We need the outer front of a 250 A breaker, 100,000 a year. Electricians open it to fit accessories; shut, it guards the front and frames the handle. Indoors, -25 to 70 °C, flame retardant.

Datum: middle of the inner case's flat face; y toward the line end, heights from that face, mm.
- Hinge: 4.2 holes in the case sides, 100.2 apart over the faces, at y -70.5, height -6. It swings 210 degrees. The sides are cut back to these faces from y -76 to -39.5, down to height -14.
- Two notches in each case side, for tabs that centre the cover: 5 wide, at y -27 and 21, down to height -11. Their floors are 100.4 apart at y -27 and 92 at y 21.
- Two 3.5 tapping screws at (±17.5, 42).
- Inner dome: 40 wide, y -22 to 26.6 at the face, up to 6.6 high, its ends rounded to a radius of 36.3 about the handle's pivot.
- Handle: 13 wide, 8 thick, pivot at y 2.3, height -27; it swings from 8 degrees toward the load to 20 toward the line. Its skirt, 34.6 wide, sweeps a radius of 34.5; its hood, 19.8 wide, 36.1.
- Test button 5.2 x 3.6 at (44.5, -20), top at 9.8.
- A label, 37 x 30, left of the handle.

Stay within the 105 body width.

The hinge decides the material. Two ears must spring apart over the case and snap in, so I use flame-retardant polycarbonate, injection moulded. The ears are 1.9 mm thick and carry 4 mm pegs, 1 mm long. The pegs' ends are 98.8 mm apart, 0.7 mm a side too close to pass the case, and square ends would jam on its edge instead of spreading the ears. So each peg has a bevel on its underside, 1 mm at 45 degrees. The ears clear the case by 0.3 mm a side, and the bevel still meets the edge when the cover is pushed on that far off centre.

The cover is a hollow shell with a 2 mm top. It steps up to a band 9 mm above the case, flat where the label goes, which leaves the button 0.8 mm proud. Over the handle a crowned surround, 22 mm wide, rises to 12 mm, because the sweeping hood rises past the band and needs the room beneath; the dome fits under the band. Here the shell is thinner than 2 mm: 1.1 mm over the skirt, and 0.8 mm in the surround's sides beside the hood. The polycarbonate must therefore hold its flame rating at 0.8 mm.

The handle's window is 13.5 mm wide, 0.25 mm clear on each side, and 32.5 mm long for the full swing. The button's window widens inward; a straight one would catch the button as the cover swings on its hinge. Screw heads sit in 8 mm recesses, on bosses that rest on the case. Outside widths end at 104.6 mm.

The part in build123d (millimetres):

```python
"""Front cover. z is measured from the back of the breaker: the brief's height 0 is z = 56, FACE."""

from math import radians, tan
from build123d import *

WIDTH, LENGTH, PITCH, DRAFT = 105, 165, 35, 0.5
RIBS = (-PITCH / 2, PITCH / 2)
FACE = 56
SIDE_NOTCHES = (-27, 21)
NOTCH_W = 5
WELL_W, WELL_Y = 36, (-24, 30)  # the mechanism's room
DOME_W = 40
DOME_T = 1.4
DOME_Z = 62.6
COVER_W, COVER_Y, COVER_Z, COVER_T = 104.6, 49, 60, 2
BAND_W, BAND_Y, BAND_Z, BAND_FLAT = 99, 25, 65, (-22, 9)
SURROUND_W, SURROUND_Z, CROWN = 22, 68, 1.3
WINDOW_W, WINDOW_Y = 13.5, (-11.5, 21)
COVER_SCREWS, COVER_SCREW_Z = [(x, 42) for x in RIBS], 57.4
EAR_X, EAR_Y, EAR_Z, HINGE, HINGE_D = 50.4, (-75, -40), 44, (-70.5, 50), 4.2
EAR_T = COVER_W / 2 - EAR_X
EARS = (-EAR_X - EAR_T / 2, EAR_X + EAR_T / 2)
EAR_OUTLINE = [(-COVER_Y, FACE), (EAR_Y[0], FACE - 2, 2), (EAR_Y[0] + 0.3, EAR_Z, 2), (EAR_Y[1] - 7, EAR_Z, 2), (EAR_Y[1], FACE - 2), (EAR_Y[1], FACE)]
BUTTON_AT = (44.5, -20)
BUTTON_W = 5.2
BUTTON_L = 3.6
WINDOW_LAND_Z = BAND_Z - 0.6
PLAY = 0.1
LEVER = (2.3, 29)
SKIRT_R = 34.5
HOOD_W = 19.8
HOOD_Z = 36.1
DOME_R = SKIRT_R + 0.4
UP = (Align.CENTER, Align.CENTER, Align.MIN)
CUT = Mode.SUBTRACT


def outline(corners):
    """A polygon with its corners rounded."""
    with BuildSketch() as sketch:
        Polygon(*[corner[:2] for corner in corners], align=None)
        for x, y, *radius in corners:
            if radius:
                fillet(sketch.vertices().sort_by_distance((x, y, 0))[0], radius[0])
    return sketch.sketch


def drafted(plan, z0, z1):
    """A prism on the plan that narrows by the draft from z0 to z1."""
    with BuildPart(mode=Mode.PRIVATE) as prism:
        extrude(plan, abs(z1 - z0))
        draft(prism.faces() - prism.faces().filter_by(Plane.XY), Plane.XY, DRAFT)
    return Pos(Z=z0) * (prism.part if z1 > z0 else prism.part.mirror(Plane.XY))


def blocks(xs, width, ys, z0, z1, mode=Mode.ADD, radius=0):
    """Drafted pads or pockets, one at each x, between two ys."""
    corners = [(-width / 2, min(ys)), (width / 2, min(ys)), (width / 2, max(ys)), (-width / 2, max(ys))]
    block = drafted(outline([(*corner, radius) if radius else corner for corner in corners]), z0, z1)
    add([Pos(X=x) * block for x in xs], mode=mode)


def posts(places, d, z0, z1, mode=Mode.ADD):
    """Drafted bosses or cored holes."""
    height = abs(z1 - z0)
    with Locations([Location((x, y, z0), (0 if z1 > z0 else 180, 0, 0)) for x, y in places]):
        Cone(d / 2, d / 2 - height * tan(radians(DRAFT)), height, align=UP, mode=mode)


def around(y, length):
    return y - length / 2, y + length / 2


def arch(width, ys, z0, z1, radius):
    """A drafted block whose top is rounded about the handle's pivot, LEVER."""
    with BuildPart(mode=Mode.PRIVATE) as block:
        blocks([0], width, ys, z0, z1)
        with Locations(Location((0, *LEVER), (0, 90, 0))):
            Cylinder(radius, WIDTH, mode=Mode.INTERSECT)
    return block.part


def dome(play=0):
    return arch(DOME_W + 2 * play, WELL_Y, FACE, DOME_Z + play, DOME_R + DOME_T + play)


def handle_room():
    """What the inner dome and the handle's skirt and hood take of the front cover."""
    window = (WINDOW_Y[0] - 0.3, WINDOW_Y[1] + 0.3)
    return dome(0.3) + arch(WELL_W, window, FACE, SURROUND_Z, DOME_R) + arch(HOOD_W + 0.6, window, FACE, SURROUND_Z, HOOD_Z + 0.7)


with BuildPart() as cover:
    blocks([0], BAND_W, around(0, 2 * BAND_Y + 4), COVER_Z, BAND_Z)
    with BuildSketch(Plane.YZ):
        Polygon((-BAND_Y - 0.5, COVER_Z), (BAND_Y + 0.5, COVER_Z), (BAND_Y, BAND_Z - 1.5), (BAND_FLAT[1], BAND_Z),
                (BAND_FLAT[0], BAND_Z), (-BAND_Y, BAND_Z - 1), align=None)
    extrude(amount=BAND_W, both=True, mode=Mode.INTERSECT)
    chamfer([edge for edge in cover.edges() if abs(edge.center().X) > BAND_W / 2 - 1 and edge.center().Z > BAND_Z - 1], 0.6)
    with BuildPart():  # the handle's crowned surround
        blocks([0], SURROUND_W, around(0, 2 * BAND_Y), COVER_Z, SURROUND_Z + 1, radius=0.6)
        with BuildSketch(Plane.YZ):
            with BuildLine():
                crown = SagittaArc((-BAND_Y - 1, SURROUND_Z - CROWN), (BAND_Y + 1, SURROUND_Z - CROWN), CROWN)
                Polyline(crown @ 1, (BAND_Y + 1, FACE), (-BAND_Y - 1, FACE), crown @ 0)
            make_face()
        extrude(amount=SURROUND_W, both=True, mode=Mode.INTERSECT)
    blocks([0], COVER_W, around(0, 2 * COVER_Y), FACE, COVER_Z)
    chamfer(cover.faces().filter_by(Plane.XY).sort_by(Axis.Z)[1].outer_wire().edges().filter_by(Axis.X), 1.2)
    # hollow back, with room for the handle
    blocks([0], COVER_W - 2 * COVER_T - 1, around(0, 2 * (COVER_Y - COVER_T)), FACE, COVER_Z - COVER_T, CUT, 1)
    blocks([0], BAND_W - 3.6, (1.7 - BAND_Y, 14), FACE, BAND_Z - COVER_T, CUT)
    blocks([0], BAND_W - 3.6, (0, BAND_Y - 1.7), FACE, BAND_Z - COVER_T - 1, CUT)
    blocks([0], SURROUND_W - 2 * COVER_T, (COVER_T - BAND_Y, WINDOW_Y[0] - COVER_T), FACE, BAND_Z, CUT)
    blocks([0], SURROUND_W, (WINDOW_Y[0] - COVER_T, BAND_Y - 1), BAND_Z - COVER_T, COVER_Z - COVER_T)
    add(handle_room(), mode=CUT)
    blocks([0], WINDOW_W, WINDOW_Y, SURROUND_Z, FACE, CUT)
    for z, flare in ((BAND_Z, 0), (WINDOW_LAND_Z, 0), (BAND_Z - COVER_T, 1.2)):  # the window flares inward, to swing over the button
        with BuildSketch(Plane((*BUTTON_AT, z))):
            RectangleRounded(BUTTON_W + 0.4 + flare / 3, BUTTON_L + 0.7 + flare, 0.6)
    loft(ruled=True, mode=CUT)
    posts(COVER_SCREWS, 11, COVER_Z - COVER_T, FACE)
    posts(COVER_SCREWS, 8, COVER_Z, COVER_SCREW_Z, CUT)
    posts(COVER_SCREWS, 4, COVER_SCREW_Z, FACE, CUT)
    with BuildPart():  # hinge ears, and tabs in the side notches
        blocks(EARS, EAR_T, (-LENGTH / 2, COVER_Y), FACE, EAR_Z - 1)
        with BuildSketch(Plane.YZ):
            add(outline(EAR_OUTLINE))
            with Locations([(y, FACE - 1.25) for y in SIDE_NOTCHES]):
                Rectangle(NOTCH_W - 1, 2.5)
        extrude(amount=WIDTH, both=True, mode=Mode.INTERSECT)
    with BuildPart():  # pegs, bevelled underneath at 45 degrees so that a push spreads the ears
        with Locations((-EAR_X, *HINGE), (EAR_X, *HINGE)):
            Cylinder(HINGE_D / 2 - PLAY, 2, rotation=(0, 90, 0))
        foot = HINGE[1] - HINGE_D / 2 + PLAY
        with BuildSketch(Plane.XZ):
            Polygon((0, foot + EAR_X), (-EAR_X - 1, foot - 1), (EAR_X + 1, foot - 1), align=None)
        extrude(amount=LENGTH, both=True, mode=CUT)

result = cover.part
```
